An arm prosthesis needs an outer forearm that ties hand, limb socket and elbow hinges together; 200 a year, each for one wearer. The datum is the centre of its wrist face, z toward the fingers, y toward the back of the hand. The hinge axis crosses at y 12, z −178, with 22 mm washers on faces 40.4 mm to either side; the cuff folds backward from 0 to 120°, and the stop track in its disc on the +x side is cut out to x 44.6. A 1.2 mm cord leaves a drum at x −42.2, y 1.7, pulls up to 250 N, and must reach the wrist's centre in a 3 mm liner bent no tighter than 35 mm. The wrist flange has three M3 screws on a 10.4 mm radius, a 12 mm pilot 3.1 mm deep, a 4 mm stop pin at x 0, y 10.4 that reaches 4.5 mm deep, and a 51 mm ring round it. A 3.5 mm eyelet, 3 mm long, is pressed in under the pilot, and a 14.05 mm bush with a 17 mm flange into each ear from inside. The socket measures 62 × 65 mm at z −135 and 54 × 57 mm at z −64, held by two M3 screws at z −136. A 10 kg bag pulls along z.

Every shell differs, so it is printed in PA12 powder, without tooling. The skin is 1.2 mm thick and tapers from about 85 × 76 mm to 51 mm round. Material goes where loads enter: the ears are 6 mm thick at the hinges, and the wrist end grows from 2.6 to 5.6 mm round the screw inserts.

The cord's way is printed in. A conduit with a 3.4 mm bore follows 35 mm bends, and a web ties it to the skin, because 250 N tries to straighten the S-bend. Eight small holes let the powder out. At the elbow a shroud covers the cord up to the drum.

The rim is cut back to about z −115 behind the arm, so the cuff's band can fold in, while the ears reach past the hinge. A lug on the far ear, 3.9 mm high, stops the straight elbow. The bush and eyelet seats are reamed, since printed bores are too rough for a press fit.

The part in CadQuery (millimetres):

```python
"""Forearm shell."""

import math
import cadquery as cq

GAP = 0.3  # between sintered pieces that pass each other
SEAT = 0.2  # between sintered pieces that sit in each other
RUN = 0.1  # a reamed bearing over its pin
PRESS = 0.05
CORD = 1.2
EYELET = (3.5, 3)
KEEPER_GAP = 0.5
FLANGE_D = 28.4
JOURNAL_D = 12
PILOT_LENGTH = 4
FLANGE_SCREWS, FLANGE_CIRCLE, WRIST_STOP = (30, 150, 270), 10.4, 90
FLANGE_HOLES = (192, 228, 312, 348)
STOP_PIN = (4, 14)
STOP_PIN_FOOT = -4.5
SUNK_HOLE = (3.4, 6.72)  # for ISO 10642 M3
SHELL_ROWS = [(-192, -39.5, 39.5, -28, 46, 2.4), (-175, -41, 41, -31, 45, 2.4), (-155, -43, 42, -33, 43, 2.35), (-135, -42, 40, -33.8, 40.5, 2.3),
              (-110, -39, 36.5, -33, 38, 2.25), (-75, -35, 33.5, -31, 34, 2.15), (-38, -30.5, 29.8, -28.3, 30, 2.05), (0, -25.5, 25.5, -25.5, 25.5, 2)]
SHELL_WALL = 1.2
SHELL_END_WALL = (2.6, 5.6)
END_WINDOW, WEB_WINDOW = (12.2, 8), ((17, -17), 15)  # radius and width of two in the shell's end; place and diameter of one in the conduit's web
SHELL_RIM = [(-45, -143), (-27, -143), (-14, -153), (-2, -174), (1, -190), (23.5, -190), (24.5, -158), (28, -131), (36, -115), (60, -109)]  # (y, z)
SLOT_WIDTH, SLOT_START, SLOT_X = 8.4, -24, 0
RIM_SCREW_Z, RIM_SCREW_X, RIM_SCREW_SUNK = -136, (-15, 15), 0.35
RIM_SEAT = 2.5
LINER_D, LINER_BORE, LINER_BEND, CONDUIT_D, CONDUIT_END, POWDER_HOLES = 3, 1.8, 35, 5.2, 6, 8
PILOT_FLOOR = 0.6 - PILOT_LENGTH
LINER_ANGLE, LINER_PATH = 177.5, [(39.6, -157), (38.6, -135), (28.6, -50), (0, -24), (0, PILOT_FLOOR - EYELET[1])]  # (radius, z)
ELBOW = (12, -178)  # (y, z)
EAR_INSIDE, EAR_FACE, EAR_D = 34.4, 40.4, 23
EAR_DISH, EAR_WALL = (12.5, 32.5, 5), 3  # radii and depth of the dish round each ear
WASHER_THICK = 1
EAR_BUSH = 14 + PRESS
EAR_BUSH_FLANGE = (17, 1)
DISC_D = 22
DISC_INSIDE = 43
DRUM_D = 19.4
SHROUD_ROWS = [(-183, -44.6, -37, -6, 6, 2.4), (-175, -45.5, -36, -9, 9, 2.2), (-165, -45, -35, -13, 12, 2), (-153, -43.7, -35, -13, 13, 2), (-140, -41.6, -35, -8, 10, 2)]  # over the cord
ELBOW_LUG, LUG_REBATE = ((7.6, 11), (60, 110)), 1.6  # radii and angles of the lug that stops the straight elbow


def polar(radius, angle):
    return radius * math.cos(math.radians(angle)), radius * math.sin(math.radians(angle))


def section(z, x0, x1, y0, y1, fullness, count=24):
    """A closed outline at height z; fullness 2 is an ellipse, 5 nearly square."""
    points = []
    for k in range(count):
        c, s = polar(1, 30 + 360 * k / count)
        r = (abs(c) ** fullness + abs(s) ** fullness) ** (-1 / fullness)
        points.append(cq.Vector((x0 + x1 + (x1 - x0) * r * c) / 2, (y0 + y1 + (y1 - y0) * r * s) / 2, z))
    return cq.Wire.assembleEdges([cq.Edge.makeSpline(points, periodic=True, parameters=list(range(count + 1)))])


def even(rows, count):
    """Rows at even steps, on curves that pass through the given ones and never overshoot them."""
    steps = [math.hypot(b[0] - a[0], max(abs(v - u) for u, v in zip(a[1:5], b[1:5]))) for a, b in zip(rows, rows[1:])]
    rates = [[(v - u) / h for u, v in zip(a, b)] for a, b, h in zip(rows, rows[1:], steps)]
    slopes = [rates[0], *([2 * p * q / (p + q) if p * q > 0 else 0 for p, q in zip(a, b)] for a, b in zip(rates, rates[1:])), rates[-1]]
    starts, out = [sum(steps[:k]) for k in range(len(steps) + 1)], []
    for i in range(count):
        s = i * starts[-1] / (count - 1)
        k = max(j for j in range(len(steps)) if starts[j] <= s)
        t, h = (s - starts[k]) / steps[k], steps[k]
        out.append([(1 + 2 * t) * (1 - t) ** 2 * a + t * (1 - t) ** 2 * h * p + t * t * (3 - 2 * t) * b + t * t * (t - 1) * h * q
                    for a, b, p, q in zip(rows[k], rows[k + 1], slopes[k], slopes[k + 1])])
    return out


def skin(rows, inset=0, count=16):
    """A smooth solid along z through rows, made smaller all round by inset."""
    rows = [(z, x0 + inset, x1 - inset, y0 + inset, y1 - inset, n) for z, x0, x1, y0, y1, n in rows]
    return cq.Workplane(obj=cq.Solid.makeLoft([section(*row) for row in even(rows, count)]))


def elbow_place(side, x):
    """On the elbow's axis, facing outward; its x is the arm's y."""
    return cq.Plane((side * x, *ELBOW), xDir=(0, 1, 0), normal=(side, 0, 0))


def cone(plane, bottom, top, height, offset=0):
    """A cone that stands on a plane, or offset from it."""
    return cq.Workplane(obj=cq.Solid.makeCone(bottom, top, height, plane.toWorldCoords((0, 0, offset)), plane.zDir))


def cylinder(plane, radius, height, offset=0):
    """A cylinder that stands on a plane, or offset from it."""
    return cq.Workplane(plane).workplane(offset=offset).circle(radius).extrude(height)


def fillet_polyline(outline, points, radius):
    """Lines through points of a workplane, with rounded corners."""
    outline = outline.moveTo(*points[0])
    for before, corner, after in zip(points, points[1:], points[2:]):
        corner = cq.Vector(*corner)
        u = (cq.Vector(*before) - corner).normalized()
        v = (cq.Vector(*after) - corner).normalized()
        half = u.getAngle(v) / 2
        start = corner + u * (radius / math.tan(half))
        middle = corner + (u + v).normalized() * (radius / math.sin(half) - radius)
        end = corner + v * (radius / math.tan(half))
        outline = outline.lineTo(start.x, start.y).threePointArc((middle.x, middle.y), (end.x, end.y))
    return outline.lineTo(*points[-1])


def below_rim(rim, radius):
    outline = fillet_polyline(cq.Workplane("YZ").workplane(offset=-60), rim, radius)
    return outline.lineTo(rim[-1][0], -220).lineTo(rim[0][0], -220).close().extrude(120)


def rim_screws():
    """On the shell's outside, facing out."""
    body = skin(SHELL_ROWS)
    outside = body.faces("not %PLANE").val()
    places = []
    for x in RIM_SCREW_X:
        inner = cq.Edge.makeLine(cq.Vector(x, -60, RIM_SCREW_Z), cq.Vector(x, 0, RIM_SCREW_Z)).intersect(body.val())
        point = min((v.Center() for v in inner.Vertices()), key=lambda p: p.y)
        normal = outside.normalAt(point)
        places.append(cq.Plane(point, xDir=(0, 0, 1), normal=(normal.x, normal.y, 0)))
    return places


def piped(path, d):
    return cq.Workplane(cq.Plane(path.positionAt(0), normal=path.tangentAt(0))).circle(d / 2).sweep(path)


def sector(plane, radii, angles):
    inner, outer = ([polar(radius, angle) for angle in (angles[0], sum(angles) / 2, angles[1])] for radius in radii)
    return plane.moveTo(*outer[0]).threePointArc(*outer[1:]).lineTo(*inner[2]).threePointArc(inner[1], inner[0]).close()


CORD_RADIUS = (DRUM_D + CORD) / 2
DRUM_TANGENT = cq.Vector(-(EAR_FACE + WASHER_THICK + DISC_INSIDE) / 2, ELBOW[0] - CORD_RADIUS, ELBOW[1])

liner_plane = cq.Plane((0, 0, 0), xDir=(*polar(1, LINER_ANGLE), 0), normal=(*polar(1, LINER_ANGLE - 90), 0))
path = fillet_polyline(cq.Workplane(liner_plane), LINER_PATH, LINER_BEND).wire().val()
path_start = liner_plane.toWorldCoords(LINER_PATH[0])
inlet = cq.Plane(path_start, normal=DRUM_TANGENT - path_start)
top = cq.Plane.XY()
screws = rim_screws()

# the liner is pushed down it from the wrist; a web holds its S-bend against the cord's pull
web = (
    cq.Workplane(liner_plane)
    .workplane(offset=-0.5)
    .polyline([(0, 0), *LINER_PATH[3:1:-1], (29.5, -60), (32, -60), (32, 0)])
    .close()
    .moveTo(*WEB_WINDOW[0])
    .circle(WEB_WINDOW[1] / 2)
    .extrude(1)
)
conduit = (
    piped(path, CONDUIT_D)
    .union(cylinder(inlet, CONDUIT_END / 2, 5, -2.5))
    .union(cylinder(top, CONDUIT_END / 2, LINER_PATH[-1][1] - 1))
    .union(web)
)

room = (
    skin(SHELL_ROWS, SHELL_WALL)
    .cut(cq.Workplane("XY").box(100, 100, 2 * SHELL_END_WALL[0]))
    .cut(cone(top, FLANGE_D / 2, FLANGE_D / 2 + 6, SHELL_END_WALL[1], -SHELL_END_WALL[1]))
)
for side in (-1, 1):
    room = room.cut(cone(elbow_place(side, EAR_INSIDE), EAR_D / 2 - 1.5, EAR_D / 2 + 7.5, 9))
    room = room.cut(cone(elbow_place(side, EAR_FACE - EAR_WALL), *EAR_DISH))
for place in screws:
    room = room.cut(cylinder(place, 4.5, 5, -RIM_SEAT))
room = room.cut(conduit)

shroud = skin(SHROUD_ROWS, count=8)  # the cord runs inside it right up to the drum, and its lip shuts the groove
disc_room = (
    cq.Workplane(elbow_place(-1, EAR_FACE))
    .center(0, 10)
    .slot2D(20 + DISC_D + 2 * KEEPER_GAP, DISC_D + 2 * KEEPER_GAP, 90)
    .extrude(10)
)
dishes = (
    cone(elbow_place(-1, EAR_FACE), *EAR_DISH)
    .union(cone(elbow_place(1, EAR_FACE), *EAR_DISH))
    .cut(shroud)
    .union(disc_room)
)

mouth = SHELL_RIM[0][1] - 0.2
slot = (
    cq.Workplane("XZ", origin=(0, -15, 0))
    .moveTo(SLOT_X, (SLOT_START + mouth) / 2)
    .rect(SLOT_WIDTH, SLOT_START - mouth)
    .extrude(30)
    .moveTo(SLOT_X, mouth - 2.5)
    .rect(SLOT_WIDTH + 14, 5)
    .extrude(30)
)
slot = (
    slot.edges("|Y")
    .edges(cq.selectors.BoxSelector((SLOT_X - SLOT_WIDTH / 2 - 1, -50, mouth - 1), (SLOT_X + SLOT_WIDTH / 2 + 1, 0, mouth + 1)))
    .fillet(5)
    .edges("|Y and >Z")
    .fillet(1.5)
)

shell = skin(SHELL_ROWS).union(shroud).cut(dishes).cut(room).cut(below_rim(SHELL_RIM, 11)).cut(slot)
for side, lug in ((-1, WASHER_THICK - SEAT), (1, DISC_INSIDE + LUG_REBATE - GAP - EAR_FACE)):  # beside the drum the lug only keys the washer
    shell = shell.cut(cylinder(elbow_place(side, EAR_FACE), (EAR_BUSH - PRESS) / 2, 16, -8))
    shell = shell.cut(cylinder(elbow_place(side, EAR_INSIDE + EAR_BUSH_FLANGE[1]), EAR_BUSH_FLANGE[0] / 2 + SEAT, -2))
    lug_plane = cq.Workplane("YZ", origin=(side * (EAR_FACE - 2), *ELBOW))
    shell = shell.union(sector(lug_plane, *ELBOW_LUG).extrude(side * (lug + 2)))

shell = shell.cut(piped(path, LINER_D + 2 * SEAT))
# the liner ends on the step of this hole, and the cord runs clear from there to the drum
shell = shell.cut(cylinder(inlet, LINER_BORE / 2 + SEAT, 21, -1))
for k in range(1, POWDER_HOLES + 1):
    shell = shell.cut(cylinder(cq.Plane(path.positionAt(k / (POWDER_HOLES + 1)), normal=(1, -1, 0)), 1.2, 4))
for place in screws:
    shell = shell.cut(cylinder(place, SUNK_HOLE[0] / 2, 8, -RIM_SCREW_SUNK - 4))
    shell = shell.cut(cone(place, 1.5, 4.5, 3, -RIM_SCREW_SUNK - 1.86))  # for ISO 10642 M3

shell = (
    shell.cut(cylinder(top, (EYELET[0] - PRESS) / 2, PILOT_FLOOR - EYELET[1]))
    .cut(cylinder(top, JOURNAL_D / 2 + SEAT, PILOT_FLOOR))
    .cut(cone(top, JOURNAL_D / 2, JOURNAL_D / 2 + 0.6, 0.6, -0.6))
)
inserts = (
    cq.Workplane("XY")
    .workplane(offset=-10)
    .pushPoints([polar(FLANGE_CIRCLE, angle) for angle in FLANGE_SCREWS])
    .circle(4 / 2)
    .extrude(20)
)
shell = shell.cut(inserts)  # heat-set inserts M3
for start, end in zip(FLANGE_HOLES[::2], FLANGE_HOLES[1::2]):
    start += 8
    inner, outer = END_WINDOW[0] - END_WINDOW[1] / 2, END_WINDOW[0] + END_WINDOW[1] / 2
    window = (
        cq.Workplane("XY")
        .moveTo(*polar(outer, start))
        .threePointArc(polar(outer, (start + end) / 2), polar(outer, end))
        .tangentArcPoint(polar(inner, end), relative=False)
        .threePointArc(polar(inner, (start + end) / 2), polar(inner, start))
        .tangentArcPoint(polar(outer, start), relative=False)
        .close()
        .extrude(-SHELL_END_WALL[1])
    )
    shell = shell.cut(window)
stop_hole = (
    cq.Workplane("XY")
    .workplane(offset=STOP_PIN_FOOT)
    .pushPoints([polar(FLANGE_CIRCLE, WRIST_STOP)])
    .circle((STOP_PIN[0] + RUN) / 2)
    .extrude(-2 * STOP_PIN_FOOT)
)
shell = shell.cut(stop_hole)

result = shell
```
